The thin plastic nose of a sidewalk robot needs a hold at its upper left, where it meets a 3 mm metal wall. The datum is a 4.5 mm hole in that wall, which ends 14 mm above the hole's centre. At the wall, the underside of the ASA hood lies 32.7 mm above the hole; it falls by 10.2 mm over the next 40 mm forward, and slopes down by about 5° toward the robot's left. The joint at the wall must open for repairs, the one to the hood need not, and no fixing may show outside. Half of a 250 N push on the nose, 125 N, arrives here. It is a dry place that warms up in the sun; 200 pieces cover a year.

With nothing allowed to show outside, the lug is bonded to the hood and screwed to the wall. I print it in ASA, the hood's own material, so one adhesive suits both sides and they expand alike.

The top copies the hood's inner surface over 24 × 40 mm. At 125 N the bond carries 125 / 960 = 0.13 MPa in shear, which leaves room for some peel and an imperfect glue line.

The rear face is flat, and its lower 22 mm lie on the wall; it is also the face the print starts from. Seen from there, the piece only gets smaller: the top falls with the hood, and the lower front corner is cut at 45°. So it needs no supports.

A 3.3 mm hole, 16 mm deep, takes a 4.2 mm tapping screw through the wall. Below the hole's centre lie 8 mm of plastic, enough round the thread.

The part in FreeCAD (millimetres):

```python
"""Left lug. Bonded under the hood and screwed to the bulkhead, the metal wall, it holds the top of the nose.

The origin lies on the floor under the robot's middle axle; +x is the robot's left, -y is ahead and z is up.
The hole in the wall is at x = 190, z = 548, and the wall's front face at y = -120."""

from math import sqrt
import FreeCAD as App
import Part
from FreeCAD import Vector

ASTERN = Vector(0, 1, 0)
SHEET = 3
WALL = 3
CROWN_R = 2200
HOOD = (1100, 130, 621)  # radius lengthwise, y and z of the apex
LUG_AT, LUG_W, LUG_L = (190, 548), 24, 40
BULKHEAD_Y = -117


def crown(roof, inset=0):
    """All that lies under a roof that is curved both ways."""
    along, apex_y, apex_z = roof
    centre, axis = Vector(0, apex_y, apex_z - along), Vector(1, 0, 0)
    half_w, bottom = 350, apex_z - 690
    radius = CROWN_R - inset
    edge_z = apex_z - CROWN_R + sqrt(radius**2 - half_w**2)
    left, right = Vector(-half_w, apex_y, edge_z), Vector(half_w, apex_y, edge_z)
    arc = Part.Arc(left, Vector(0, apex_y, apex_z - inset), right).toShape()
    sides = Part.makePolygon([right, Vector(half_w, apex_y, bottom), Vector(-half_w, apex_y, bottom), left])
    section = Part.Face(Part.Wire([arc] + sides.Edges))
    return section.rotated(centre, axis, -50).revolve(centre, axis, 100)


(x, z), rear = LUG_AT, BULKHEAD_Y - SHEET
points = [(rear, z - 8), (rear, z + 50), (rear - LUG_L, z + 50), (rear - LUG_L, z + 14), (rear - 18, z - 8)]
outline = Part.makePolygon([Vector(x - LUG_W / 2, py, pz) for py, pz in [*points, points[0]]])
part = Part.Face(outline).extrude(Vector(LUG_W, 0, 0))
part = part.common(crown(HOOD, WALL))
part = part.cut(Part.makeCylinder(3.3 / 2, 16, Vector(x, rear - 16, z), ASTERN))

result = part.removeSplitter()
Part.show(result)
```
